Handle body of a wafer vacuum wand; it joins tip, release valve and hose.
- Datum: button axis crossing the long axis; forward and up are positive.
- Tip: shoulder at +26.5 mm; stem 6.57 mm, 14.7 mm long, with a 7.97 mm root collar 3 mm long, then a short taper. Two 6.5 x 1.5 O-rings seal and grip it. A 2.4 mm slot in the shoulder, from 4.1 mm below the axis down, sets its angle.
- Valve plug: M7 x 0.5, 3.8 mm long, flange at +5.5 mm up, 6 x 1 O-ring beneath.
- Button: its 2.5 x 1.5 O-ring must seal at height 0. Its 3.6 mm spring stands at −7.4 mm.
- Hose fitting: M8 x 1, 18.5 mm long, at −76 mm, with a 6.5 x 1 O-ring.
- Soft grip from −39 mm back; holder slot 10.2 mm.
- 80 kPa vacuum; 0.57 N·m bending at the tip's shoulder.
- Dissipative, light; 3,000 a year.

Three bores meet in this piece, and at 3,000 a year I would rather core them than drill them. It is moulded in dissipative polycarbonate with a core from each end and one from the valve. Only the socket, its ring grooves and the two threaded ports are machined.

The valve seat is a 5.5 mm cone at the datum. The front air port enters just above it and the rear one below, both 1.8 mm, so the button's ring can part them. The spring's pocket reaches below the underside of the 10 mm barrel, so a round boss grows beneath it.

The nose is 13.5 x 13 mm, which leaves 2 mm of wall round the O-ring grooves. Its mouth is opened to 8 mm to take bending on the tip's collar, and a 2.2 mm key fits the tip's slot. The stem slides in, because a press fit could craze polycarbonate. The grip's seat tapers from 12.3 mm and has a 0.25 mm bead that the sleeve snaps over.

The part in FreeCAD (millimetres):

```python
"""Body."""

import math

import FreeCAD as App
import Part
from FreeCAD import Vector

DRAFT, CORE_DRAFT = 1, 0.5
EDGE = 0.8
LEAD_IN, LEAD_ANGLE = 0.3, 30
CORD, PORT_CORD, GLAND_DEPTH = 1.5, 1, 0.8  # O-rings; a gland is this share of its cord deep
BARREL, BARREL_FACET = 10, 2.9
HEAD_TOP, HEAD_BACK, BLEND_BACK = 5.5, -5, -14
NOSE_W, NOSE_H, NOSE_BACK, NOSE_FRONT = 13.5, 13, 11.5, 26.5
SHANK_D, SHANK_FRONT, TAIL = 12.3, -40, -76  # the grip's seat
BEAD_H, BEAD_Y, BEAD_ON, BEAD_OFF = 0.25, -44, 2, 1  # snaps into a groove in the grip, with a ramp each way
BORE_D, BORE_END = 6.8, -7
PORT_D, FRONT_PORT_Z, REAR_PORT_Z = 1.8, 1.1, -1.7  # above and below the valve seat at z = 0
POCKET_D, POCKET_DEPTH, NEST_D, NEST_DEPTH = 4.7, 4.2, 3.9, 7.4  # the spring's pocket
BOSS_D, BOSS_DEPTH, PLUG_BOSS_D = 8, 8.9, 9.8
SINK_W, SINK_DEPTH = 4.5, 3.5  # the head is cored from below
TAIL_THREAD, TAIL_PITCH, TAIL_TAPPED, TAIL_DRILLED = 8, 1, 20.5, 24  # M8 x 1 port
TAIL_RELIEF_D = 6.7
TAIL_GLAND_L = 2.2
TAIL_GLAND_D = TAIL_RELIEF_D + 2 * GLAND_DEPTH * PORT_CORD
PLUG_THREAD, PLUG_PITCH, PLUG_TAPPED = 7, 0.5, 4.7  # M7 x 0.5, at 0.05 N m
PLUG_RELIEF_D = 6.2
PLUG_GLAND_L = 1.3
PLUG_GLAND_D, CHAMBER_D = PLUG_RELIEF_D + 2 * GLAND_DEPTH * PORT_CORD, PLUG_THREAD - PLUG_PITCH
SEAT_D = 5.5  # the seat is a 90 degree cone, widest at z = 0
SOCKET_D, SOCKET_L, MOUTH_D, MOUTH_L, STEM_PLAY = 6.6, 15.5, 8, 4, 0.03
REAM_STOCK, REAM_SHORT = 0.15, 0.6  # what a reamer leaves at the floor
STEM_D = SOCKET_D - STEM_PLAY
GLAND_L = 2
GLAND_YS = (NOSE_FRONT - 6.2, NOSE_FRONT - 9.4)
GLAND_D = STEM_D + 2 * GLAND_DEPTH * CORD
KEY_W, KEY_H, KEY_L, KEY_Z = 2.2, 1.8, 1.5, -5.4  # on the nose: it sets the paddle's face to the button's side

X, Y, Z = Vector(1, 0, 0), Vector(0, 1, 0), Vector(0, 0, 1)


def lean(length, angle=DRAFT):
    return length * math.tan(math.radians(angle))


def section(y, width, top, bottom, corner=0):
    """A section of the handle, drafted both ways from the parting at z = 0."""
    side = [(width / 2 - lean(abs(z)), z) for z in (bottom, 0, top)]
    outline = [Vector(x, y, z) for x, z in side + [(-x, z) for x, z in reversed(side)]]
    outline = outline[1:] + outline[:1]  # starts at the parting
    points = []
    for i, p in enumerate(outline):
        if corner and abs(p.z) > 1:
            for q in (outline[i - 1], outline[(i + 1) % len(outline)]):
                points.append(p + (q - p).normalize() * corner)
        else:
            points.append(p)
    return Part.makePolygon(points + points[:1])


def turned(steps, axis=Z):
    """The solid turned from a list of (diameter, place along the axis)."""
    points = [axis * steps[0][1]]
    points += [X * (d / 2) + axis * at for d, at in steps]
    points += [axis * steps[-1][1], points[0]]
    return Part.Face(Part.makePolygon(points)).revolve(Vector(0, 0, 0), axis, 360)


def rounded_rectangle(width, height, radius, z):
    x, y = width / 2 - radius, height / 2 - radius
    arcs = []
    for i, (cx, cy) in enumerate([(x, y), (-x, y), (-x, -y), (x, -y)]):
        circle = Part.Circle(Vector(cx, cy, z), Z, radius)
        arcs.append(Part.ArcOfCircle(circle, i * math.pi / 2, (i + 1) * math.pi / 2))
    edges = []
    for i, arc in enumerate(arcs):
        edges.append(arc.toShape())
        edges.append(Part.LineSegment(arc.EndPoint, arcs[(i + 1) % 4].StartPoint).toShape())
    return Part.Wire(edges)


def drafted_block(width, height, radius, length, draft):
    """A rounded block that rises from z = 0 and narrows by its draft."""
    inset = lean(length, draft)
    return Part.makeLoft([rounded_rectangle(width, height, radius, 0),
                          rounded_rectangle(width - 2 * inset, height - 2 * inset, radius - inset, length)], True, True)


def shank_d(y):
    return SHANK_D - 2 * lean(SHANK_FRONT - y, CORE_DRAFT)


def shank_steps(front, back):
    """The grip's seat with its bead."""
    seat = [(0, front), (0, BEAD_Y + BEAD_OFF), (BEAD_H, BEAD_Y), (0, BEAD_Y - BEAD_ON), (0, back)]
    return [(shank_d(y) + 2 * proud, y) for proud, y in seat]


def valve_room():
    """The valve's chamber, seat and spring pocket."""
    return turned([(CHAMBER_D + 2 * lean(HEAD_TOP, CORE_DRAFT), HEAD_TOP), (CHAMBER_D, 0), (SEAT_D, 0), (POCKET_D, (POCKET_D - SEAT_D) / 2),
                   (POCKET_D - 2 * lean(POCKET_DEPTH), -POCKET_DEPTH), (NEST_D + 2 * lean(NEST_DEPTH - POCKET_DEPTH), -POCKET_DEPTH - LEAD_IN),
                   (NEST_D, -NEST_DEPTH)])


def cored_passage(d, mouth, end, port_z):
    """A drafted bore along the handle, with a port from its end into the valve."""
    bore = turned([(d, mouth), (d - 2 * lean(abs(mouth - end), CORE_DRAFT), end)], Y)
    port = Part.makeCone(PORT_D / 2, PORT_D / 2 + lean(abs(end), CORE_DRAFT), abs(end), Vector(0, 0, port_z), Vector(0, end, 0))
    return bore.fuse(port)


def rear_room():
    return cored_passage(BORE_D, TAIL, BORE_END, REAR_PORT_Z)


def front_room():
    return cored_passage(SOCKET_D - 2 * REAM_STOCK, NOSE_FRONT, NOSE_FRONT - SOCKET_L, FRONT_PORT_Z)


def gland_bore(d, length, mouth, inward):
    """A bore with a lead-in at its mouth."""
    bore = Part.makeCylinder(d / 2, length, mouth, inward)
    lead_in = Part.makeCone(d / 2 + LEAD_IN, d / 2, LEAD_IN / math.tan(math.radians(LEAD_ANGLE)), mouth, inward)
    return bore.fuse(lead_in)


machined = True

half = BARREL / 2

# Nose, valve head, octagonal barrel and the grip's seat
nose = Part.Face(section(NOSE_FRONT, NOSE_W, NOSE_H / 2, -NOSE_H / 2)).extrude(Vector(0, -NOSE_FRONT, 0))
nose = nose.makeFillet(EDGE, [e for e in nose.Edges if e.BoundBox.YLength > 1 and abs(e.CenterOfMass.z) > 1])
side_view = [(NOSE_BACK, 0), (NOSE_BACK + lean(NOSE_H), NOSE_H), (NOSE_FRONT, NOSE_H),
             (NOSE_FRONT, -NOSE_H), (NOSE_BACK + lean(NOSE_H), -NOSE_H), (NOSE_BACK, 0)]
side_face = Part.Face(Part.makePolygon([Vector(-NOSE_W, y, z) for y, z in side_view]))
nose = nose.common(side_face.extrude(Vector(2 * NOSE_W, 0, 0)))

head = Part.Face(section(NOSE_FRONT, BARREL, HEAD_TOP, -half, EDGE)).extrude(Vector(0, HEAD_BACK - NOSE_FRONT, 0))
octagon = section(BLEND_BACK, BARREL, half, -half, BARREL_FACET)
blend = Part.makeLoft([section(HEAD_BACK, BARREL, HEAD_TOP, -half, EDGE), octagon], True, True)
barrel = Part.Face(octagon).extrude(Vector(0, SHANK_FRONT - BLEND_BACK, 0))
shank = turned(shank_steps(SHANK_FRONT, TAIL), Y)

# The tip's key and the plug's boss
key = drafted_block(KEY_W, KEY_H, LEAD_IN, KEY_L, 2 * DRAFT)
key.Placement = App.Placement(Vector(0, NOSE_FRONT, KEY_Z), App.Rotation(X, -90))
plug_boss = Part.makeCone(PLUG_BOSS_D / 2, PLUG_BOSS_D / 2 - lean(HEAD_TOP), HEAD_TOP)

# Under the head: the spring's boss and a cored pocket
boss = Part.makeCone(BOSS_D / 2, BOSS_D / 2 - lean(BOSS_DEPTH), BOSS_DEPTH, Vector(0, 0, 0), -Z)
sink = drafted_block(SINK_W, SINK_W, EDGE, half, -DRAFT)
sink.Placement = App.Placement(Vector(0, (BOSS_D / 2 + NOSE_BACK - 1) / 2, SINK_DEPTH - half), App.Rotation(X, 180))

body = nose.multiFuse([head, blend, barrel, shank, key, plug_boss, boss]).removeSplitter()
for room in (sink, valve_room(), rear_room(), front_room()):
    body = body.cut(room)

if machined:
    # The plug's port, the tail port and the socket, each with a lead-in for its O-rings
    top, tail, tip = Vector(0, 0, HEAD_TOP), Vector(0, TAIL, 0), Vector(0, NOSE_FRONT, 0)
    cuts = [
        gland_bore(PLUG_GLAND_D, PLUG_GLAND_L, top, -Z),
        Part.makeCylinder(PLUG_THREAD / 2, PLUG_TAPPED, top, -Z),
        gland_bore(TAIL_GLAND_D, TAIL_GLAND_L, tail, Y),
        Part.makeCylinder(TAIL_THREAD / 2, TAIL_TAPPED, tail, Y),
        Part.makeCylinder((TAIL_THREAD - TAIL_PITCH) / 2, TAIL_DRILLED, tail, Y),
        gland_bore(MOUTH_D, MOUTH_L - REAM_SHORT, tip, -Y),
        Part.makeCylinder((MOUTH_D - REAM_STOCK) / 2, MOUTH_L, tip, -Y),
        Part.makeCylinder(SOCKET_D / 2, SOCKET_L - REAM_SHORT, tip, -Y),
        Part.makeCylinder((SOCKET_D - REAM_STOCK) / 2, SOCKET_L, tip, -Y),
    ]
    cuts += [Part.makeCylinder(GLAND_D / 2, GLAND_L, Vector(0, y - GLAND_L / 2, 0), Y) for y in GLAND_YS]
    for tool in cuts:
        body = body.cut(tool)

result = body.removeSplitter()
Part.show(result)
```
